Pupils open this cover on the back of a toy robot's head, by hand and without tools, to reach a header. Take the opening's centre on the flat rear face as datum; x right, y up, depths inward.

- Opening: 64.8 × 45.8 mm, corner radius 4.9, with a ledge 1.6 mm down, broken only at the hinges and the latch.
- Two hinges at y = ±12: knuckles 7.5 long and 3.2 across, pins at x = −32.2 and 0.4 mm proud of the face. Their moving leaves bear 6.1 mm deep, with 1.6 mm holes at x = −27.4. They open 110°.
- Latch slider at x = 27: body 4.6 wide, 1.65 to 5 mm deep, y = −9 to 4. Its neck, 3.6 wide, spans y = −3.35 to 2.35 and carries a 4.9 mm knob. It slides 4.5 mm down to release. Its bolt, y = −1.2 to 2.2 and no less than 3.1 mm deep, reaches right to x = 31.9 and catches under the ledge, which is 1.4 mm thick.
- Its spring, 3 mm across with its axis 3.3 mm deep, sits between y = −9 and −19 and pushes with 0.8 to 1.8 N.

Indoor use; 20,000 a year.

The cover must lie flush, carry its own latch and come from a simple tool. It is moulded ABS, 64 × 45 × 1.6 mm, which leaves 0.4 mm all round and fills the recess down to the ledge. It parts at its inner face, so posts and guides all draw inward.

Two posts, 4.5 mm tall, meet the hinge leaves and take 1.4 mm thread-forming screws. Notches 7.9 mm long clear the knuckles.

Two rails, 4.84 mm apart, guide the 4.6 mm slider. At their lower end a pocket closed at y = −19 holds the spring's foot.

The slot for the slider's neck is 3.8 mm wide and 10.3 mm long. The neck is 5.7 mm long and moves 4.5, so the slot's ends are the latch's stops with 0.05 mm to spare at each.

The knob runs in a shallow recess 0.5 mm deep, and an engraved arrow stands beside it. The arrow, with its middle at x = 21, y = 0.5, points down, because the latch releases downward; one that pointed up would send pupils the wrong way.

CAD program (build123d, mm):

```python
"""Hatch. X and Y are the brief's; Z runs outward, and the flat rear face lies at z = 42.5."""

import math
from build123d import *

DRAFT = 0.6
SCREW = 2.0
SMALL_SCREW = 1.4
PILOT = 0.79
HEAD_DEPTH = 42.5
HATCH_W = 64
HATCH_H = 45
HATCH_R = 4.5
HATCH_T = 1.6
HINGE_X = -32.2
HINGE_PITCH = 24
HINGE_L = 7.5
HINGE_D = 3.2
HINGE_REACH = 4.8
HINGE_SEAT = 36.4
LATCH_X = 27
LATCH_Y = 0.5
LATCH_TRAVEL = 4.5
LATCH_W = 4.6
LATCH_SEAT = -19
LATCH_BACK = 37.5
CUT = Mode.SUBTRACT
BOTH = (1, -1)


def tan(a):
    return math.tan(math.radians(a))


def outline(*corners):
    """A face in XY through corners (x, y) or (x, y, radius)."""
    face = Face(Wire.make_polygon([c[:2] for c in corners]))
    for x, y, r in (c for c in corners if len(c) > 2):
        face = face.fillet_2d(r, [face.vertices().sort_by_distance((x, y, 0))[0]])
    return face if face.normal_at().Z > 0 else -face


def plate(w, h, r=0.0, at=(0, 0)):
    """A rectangle with round corners."""
    r = min(r, min(w, h) / 2 - 0.02)
    return outline(*((at[0] + x * w / 2, at[1] + y * h / 2, r)[: 3 if r > 0 else 2] for x, y in ((-1, -1), (1, -1), (1, 1), (-1, 1))))


def grown(face, by):
    face = Face(face.outer_wire().offset_2d(by, kind=Kind.INTERSECTION))
    return face if face.normal_at().Z > 0 else -face


def prism(face, z0, z1, draft=0.0):
    """The face at z0, drawn out to z1: slimmer there by the draft, or wider if that is negative."""
    if draft < 0:
        return prism(grown(face, abs(z1 - z0) * tan(-draft)), z1, z0, -draft)
    up = Vector(0, 0, abs(z1 - z0))
    solid = Solid.extrude_taper(face, up, draft) if draft else Solid.extrude(face, up)
    return Pos(0, 0, z0) * (solid if z1 > z0 else solid.mirror(Plane.XY))


def rib(x0, x1, y0, y1, z0, z1, draft=-DRAFT):
    """A block with these sides at z0; by default it thickens toward its root at z1."""
    return prism(plate(abs(x1 - x0), abs(y1 - y0), at=((x0 + x1) / 2, (y0 + y1) / 2)), z0, z1, draft)


def block(x0, x1, y0, y1, z0, z1):
    return rib(x0, x1, y0, y1, z0, z1, 0)


def peg(d, z0, z1, at=(0, 0), draft=DRAFT):
    """A round of diameter d at z0, drafted like a prism."""
    h, base = abs(z1 - z0), Plane((*at, z0), x_dir=(1, 0, 0), z_dir=(0, 0, z1 - z0))
    return Solid.make_cone(d / 2, d / 2 - h * tan(draft), h, base) if draft else Solid.make_cylinder(d / 2, h, base)


def post(at, tip, root, d=SCREW):
    """The boss that a screw cuts its thread in."""
    return peg(2.1 * d + 0.1, tip, root, at, -DRAFT)


def pilot(at, mouth, end, d=SCREW, share=PILOT):
    return peg(share * d, mouth, end, at)


HINGE_YS = (-HINGE_PITCH / 2, HINGE_PITCH / 2)
HATCH_IN = HEAD_DEPTH - HATCH_T
LEDGE_IN = HATCH_IN - 1.4

slot_y = LATCH_Y - LATCH_TRAVEL / 2
with BuildPart() as piece:
    with BuildSketch(Plane.XY.offset(HATCH_IN)):
        RectangleRounded(HATCH_W, HATCH_H, HATCH_R)
    extrude(amount=HATCH_T)
    fillet(piece.faces().sort_by(Axis.Z)[-1].edges(), 0.4)
    add([post((HINGE_X + HINGE_REACH, y), HINGE_SEAT, HATCH_IN, SMALL_SCREW) for y in HINGE_YS])
    add([pilot((HINGE_X + HINGE_REACH, y), HINGE_SEAT, HEAD_DEPTH - 1.1, SMALL_SCREW) for y in HINGE_YS], mode=CUT)
    add([block(-34, HINGE_X + HINGE_D / 2 + 0.2, y - HINGE_L / 2 - 0.2, y + HINGE_L / 2 + 0.2, 40, 44) for y in HINGE_YS], mode=CUT)
    # the slider's guides, and the pocket that its spring sits in
    add([block(LATCH_X + s * (LATCH_W / 2 + 0.12), LATCH_X + s * (LATCH_W / 2 + 1.1), LATCH_SEAT, 6, HATCH_IN, LEDGE_IN + 0.1) for s in BOTH])
    add(rib(LATCH_X - 2.9, LATCH_X + 2.9, LATCH_SEAT - 1.2, LATCH_SEAT + 3, LATCH_BACK - 0.4, HATCH_IN))
    add(rib(LATCH_X - 1.7, LATCH_X + 1.7, LATCH_SEAT, LATCH_SEAT + 4, LATCH_BACK - 0.4, HATCH_IN, DRAFT), mode=CUT)
    with BuildSketch(Plane.XY.offset(HEAD_DEPTH)):
        with Locations((LATCH_X, -0.6)):
            SlotOverall(18, 6, rotation=90)
    extrude(amount=-0.5, taper=30, mode=CUT)
    with BuildSketch(Plane.XY.offset(HEAD_DEPTH)):
        with Locations((LATCH_X, slot_y - 1)):
            SlotCenterToCenter(LATCH_TRAVEL + 2, 3.8, rotation=90)
    extrude(amount=-HATCH_T, mode=CUT)
    arrow = [(0.25, -3.5), (0.25, 2.4), (1.1, 1.5), (1.4, 1.9), (0, 3.5), (-1.4, 1.9), (-1.1, 1.5), (-0.25, 2.4), (-0.25, -3.5)]
    add(Pos(LATCH_X - 6, LATCH_Y) * Rot(0, 0, 180) * prism(outline(*arrow), HEAD_DEPTH - 0.25, 44), mode=CUT)  # points down, as the latch releases

result = piece.part
```
